A robot's folding waist is assembled on the bench, then set on the chassis floor in one piece. This is its base. Datum: the floor's top face, at the middle of the screw pattern; x across, y rearward.

- M8 screws come up through the floor at x = ±70, y = ±45 mm, and reach 14 mm above it.
- Two 8 mm dowels stand in the floor at x = ±70, y = 0.
- Two upright 8 mm aluminium plates stand on the base, inner faces at x = ±84, from y = −96 to 79.
- A wall crosses at y = 89, and the weld along its foot needs 10 mm left free.
- The floor has a 12.5 mm drain at the datum, which must stay open.
- Worst load: 7.3 kN pull on one screw.
- 20 a year.

All the features lie in one plane, so the foot is a laser-cut plate of 6061-T6. The uprights are welded to it, and the threads and dowel holes finished.

Thickness follows from the threads, since nobody can reach a nut once the waist is built up. At 12 mm an M8 has one and a half diameters of engagement. Taking half the thread's cylinder, 7,300 / (π × 8 × 12 / 2) = 48 MPa in shear. The dowels set the position and take sideways load.

The plate is 196 mm wide, which leaves 6 mm outside each upright for a fillet weld. It stops at y = 79, 10 mm short of the wall, which clears the weld at the wall's foot. A 96 by 95 mm window keeps the drain open and saves weight. The 30 mm bars before and behind it tie the two sides together. The rear edge is notched between the screws.

CAD program (CadQuery, mm):

```python
"""Waist foot. z = 0 is the floor's top face; the brief's datum lies at x = 0, y = BAY_Y = 259."""

import cadquery as cq

FOOT_PIN = (8, 20)
PLATE = 8  # thickness of the uprights
BULKHEAD_Y = 348
WELD_ROOM = 10  # kept free for the weld at the foot of the wall, whose face is at BULKHEAD_Y
CROSS_Y = (214, 304)
BAY_Y = sum(CROSS_Y) / 2
PIVOT = (255, 228)
FORK_X = 84
DRUM_R = 92
FOOT_T, FOOT_X = 12, 70  # the waist stands on two dowels, and is screwed on from below, through the floor
FOOT_BOLTS, FOOT_DOWELS = [(side * FOOT_X, y) for side in (1, -1) for y in CROSS_Y], [(side * FOOT_X, BAY_Y) for side in (1, -1)]


def mirrored(corners):
    """A symmetric outline from the corners of its +x half."""
    return [*corners, *((-x, y) for x, y in reversed(corners))]


front, rear, edge = PIVOT[0] - DRUM_R, BULKHEAD_Y - WELD_ROOM, FORK_X + PLATE + 6

window = (
    cq.Workplane("XY")
    .polyline(mirrored([(48, front + 30), (48, rear - 50)]))
    .close()
    .extrude(FOOT_T)
    .edges("|Z")
    .fillet(12)
)

foot = (
    cq.Workplane("XY")
    .polyline(mirrored([(edge, front), (edge, rear), (70, rear), (70, rear - 20)]))
    .close()
    .extrude(FOOT_T)
    .edges("|Z and (not >Y) and (not <Y)")
    .fillet(10)
    .edges("|Z and (>Y or <Y)")
    .fillet(3)
    .cut(window)
    .faces(">Z")
    .workplane(origin=(0, 0, 0))
    .pushPoints(FOOT_BOLTS)
    .hole(8)
    .pushPoints(FOOT_DOWELS)
    .hole(FOOT_PIN[0])
)

result = foot
```
